This frame stiffens the open edge of a thin tinted canopy on a small aircraft and lets it come off without tools, by sliding aft and lifting. From the canopy's front edge, on the centre line, its plan is 492 mm wide at 0, 482 at 118, 450 at 258, 394 at 398, 320 at 518, 230 at 618 and 152 at 673, with the tip at 716 mm; it sits on a flat deck. A cowl's rear bar, 14 mm deep, starts 2 mm ahead of that edge with 3.5 mm under it; 8 mm posts stand at ±180 mm, 53 mm aft, and the deck has an M4 thread on the centre line at 728 mm; two a year.

The canopy needs a flat edge to be glued to, something to hold its front down, and one fastener. A 3 mm ABS frame does all three, and slides under the cowl's bar with 0.5 mm to spare.

The frame is a band about 14 mm wide that follows the canopy's plan and stays open at the front. Two tongues, 10 mm wide, reach 12 mm forward and hook 10 mm under the bar. Two ears reach in to 0.2 mm from the posts' outer sides, so the canopy centres itself as it slides home.

At the tip a 26 mm wide tab carries a 4.5 mm hole for an M4 thumb screw. With no bends or steps it is routed from sheet; a laser would melt the ABS and give off hydrogen cyanide.

The model, in FreeCAD:

```python
"""Canopy frame, in the aircraft's coordinates: y runs aft, with the canopy's front edge at y = -1038; the deck is at z = 56."""

import math
import FreeCAD as App
import Part
from FreeCAD import Vector

HOLE = {3: 3.4, 4: 4.5, 5: 5.5, 8: 9}  # clearance holes
TOP = 56
SKIRT = 4
PLATE = 3  # thickness of the ABS sheet
CANOPY_Z = TOP + PLATE
CANOPY = ([(-1038, 246, 139), (-920, 241, 178), (-780, 225, 203), (-640, 197, 208), (-520, 160, 195), (-420, 115, 167), (-365, 76, 133)], -322, CANOPY_Z)
LEDGE = 14
LATCH_Y, TONGUE = -310, 10
COWL_POSTS = [(372, -1290), (180, -985)]
POST_D = 8


def pair(points):
    """Each point (x, ...) on the left, then each on the right."""
    return [(side * x, *rest) for side in (-1, 1) for x, *rest in points]


def even(rows, count=24):
    """Rows at even steps, on curves that pass through the given ones and never overshoot them."""
    steps = [math.dist(a, b) for a, b in zip(rows, rows[1:])]
    rates = [[(v - u) / h for u, v in zip(a, b)] for a, b, h in zip(rows, rows[1:], steps)]
    slopes = [rates[0], *([2 * p * q / (p + q) if p * q > 0 else 0 for p, q in zip(a, b)] for a, b in zip(rates, rates[1:])), rates[-1]]
    out = []
    for i in range(count):
        s, k = i * sum(steps) / (count - 1), 0
        while k < len(steps) - 1 and s > steps[k]:
            s, k = s - steps[k], k + 1
        t, h = s / steps[k], steps[k]
        out.append([(1 + 2 * t) * (1 - t) ** 2 * a + t * (1 - t) ** 2 * h * p + t * t * (3 - 2 * t) * b + t * t * (t - 1) * h * q for a, b, p, q in zip(rows[k], rows[k + 1], slopes[k], slopes[k + 1])])
    return out


def hood_rows(shell, wall=0.0):
    """The rows of cowl or canopy, rounded off to the tip; with wall, those of the room inside."""
    rows, tip, base = shell
    (y, half, top), foot = rows[-1], base - SKIRT
    rows = even(rows + [(y + (tip - y) * (1 - f * f), half * f, foot + (top - foot) * f) for f in (0.8, 0.6, 0.4, 0.25)])
    out = []
    for k, (y, half, top) in enumerate(rows):
        a, b = rows[max(k - 1, 0)], rows[min(k + 1, len(rows) - 1)]
        shift = wall * (k / (len(rows) - 1)) ** 4
        slopes = [abs((b[i] - a[i]) / (b[0] - a[0])) for i in (1, 2)]
        out.append((y - shift * math.copysign(1, tip - rows[0][0]), *(size + m * shift - wall * math.hypot(1, m) for size, m in zip((half, top), slopes))))
    return out


def spline(points):
    curve = Part.BSplineCurve()
    curve.interpolate(points)
    return curve.toShape()


def footprint(shell, wall=0.0):
    """The plan of cowl or canopy."""
    right = sorted((Vector(half, y, TOP) for y, half, _ in hood_rows(shell, wall)), key=lambda p: p.y)
    left = [Vector(-p.x, p.y, TOP) for p in right]
    return Part.Face(Part.Wire([spline(right), Part.makeLine(right[-1], left[-1]), spline(left[::-1]), Part.makeLine(left[0], right[0])]))


def rounded_plate(x, y, width, length, radius):
    """A plate centred on (x, y), with rounded corners."""
    box = Part.makeBox(width, length, PLATE, Vector(x - width / 2, y - length / 2, TOP))
    return box.makeFillet(radius, [e for e in box.Edges if e.BoundBox.ZLength > PLATE / 2])


front, half, _ = CANOPY[0][0]
up = Vector(0, 0, PLATE)
frame = footprint(CANOPY).extrude(up)
frame = frame.cut(footprint(CANOPY, LEDGE).translated(Vector(0, -1, 0)).extrude(up))

# tongues that slide under the cowl frame
tabs = [rounded_plate(x, y, LEDGE - 4, 2 * TONGUE, 3) for x, y in pair([(half - LEDGE / 2 - 1, front - 2)])]

# ears that centre it from outside the cowl's rear posts
post_x, post_y = COWL_POSTS[1]
inner = post_x + POST_D / 2 + 0.2
tabs += [rounded_plate(x, y, half - 6 - inner, 2 * TONGUE, 2) for x, y in pair([((inner + half - 6) / 2, post_y + TONGUE - 3)])]

tabs.append(rounded_plate(0, LATCH_Y - 6, 26, 34, 8))
frame = frame.multiFuse(tabs).removeSplitter()
frame = frame.cut(Part.makeCylinder(HOLE[4] / 2, PLATE, Vector(0, LATCH_Y, TOP)))

result = frame
Part.show(result)
```
